A rod guide passes through the end of the trainer's swing arm, and this part holds it there.

The guide's spigot is threaded M16 x 1, with a flat along one side, and stands 7 mm out of the arm's face. The arm's eye is 22 mm across with a 16.2 mm hole. When the handle is drawn right out, it must land on the end of the spigot and never on your part. The joint is tightened to 12 N m, so that a hand leaning on the grip, about 5 N m at this point, can't rock it. The fitters own a DIN 1810 B pin spanner for 20 to 22 mm. There's no room for a socket, since the rod runs through the middle. Fingers come near. 600 a year.

A round nut, 22 mm across, matches the eye and suits the spanner. I make it 5.5 mm long: that leaves 1.5 mm of spigot standing proud for the handle to land on, and gives four and a half full turns of thread between the bevels.

12 N m on M16 pulls with roughly 12 / (0.2 x 0.016) = 3,750 N. Between its bevels the face bears on about 119 mm² of the arm, so the pressure is some 31 MPa.

Eight radial holes at half the nut's length take the spanner's pin, so that an eighth of a turn is enough each time. They are 0.2 mm wider than the pin: 2.7 mm for a pin of 2.5. Round flutes along the rim, 2.5 mm wide and 1.4 deep, wouldn't hold it: the pin is round and points at the nut's axis, while such a flute has its full width only 0.15 mm below the rim and is down to 1.8 mm at a depth of 1 mm. The pin would ride near the rim, and slip under the 12 / 0.011 = 1,100 N or so that 12 N m puts on it. The holes are drilled through to the bore before the thread is cut, and 1.4 mm of steel stays on either side of each. They take 46 of the thread's 226 mm², and about a sixth of the rest faces the spigot's flat, 1 mm deep, and carries nothing. The 3,750 N shears the remaining 150 mm² at only some 25 MPa. The corners are bevelled by 0.5 mm.

It is turned from free-cutting steel bar, cross-drilled, threaded, parted off, then tumbled so that no hole is sharp to the fingers, and blackened.

The part in FreeCAD (millimetres):

```python
"""Ring nut."""

import FreeCAD as App
import Part
from FreeCAD import Vector

LEAD_IN = 0.3
BOSS_D = 22
NUT_L = 5.5
NUT_EDGE = 0.5
NUT_HOLES = 8
NUT_HOLE_D = 2.7  # 0.2 wider than the pin of the spanner, DIN 1810 B 20-22
SPIGOT_D = 16


def half_section(*points):
    """The section of a turned piece, from (radius, height) corners."""
    corners = [Vector(r, 0, z) for r, z in points]
    return Part.Face(Part.makePolygon(corners + corners[:1]))


def sleeve_section(bore, outside, height, edge=LEAD_IN):
    a, b = bore / 2, outside / 2
    return half_section((a + edge, 0), (b - edge, 0), (b, edge), (b, height - edge), (b - edge, height), (a + edge, height), (a, height - edge), (a, edge))


nut = sleeve_section(SPIGOT_D, BOSS_D, NUT_L, NUT_EDGE).revolve(Vector(0, 0, 0), Vector(0, 0, 1), 360)

# radial, from the rim through to the bore
hole = Part.makeCylinder(NUT_HOLE_D / 2, BOSS_D / 2, Vector(BOSS_D / 4, 0, NUT_L / 2), Vector(1, 0, 0))
holes = [hole.rotated(Vector(0, 0, 0), Vector(0, 0, 1), i * 360 / NUT_HOLES) for i in range(NUT_HOLES)]
nut = nut.cut(holes)

result = nut
Part.show(result)
```
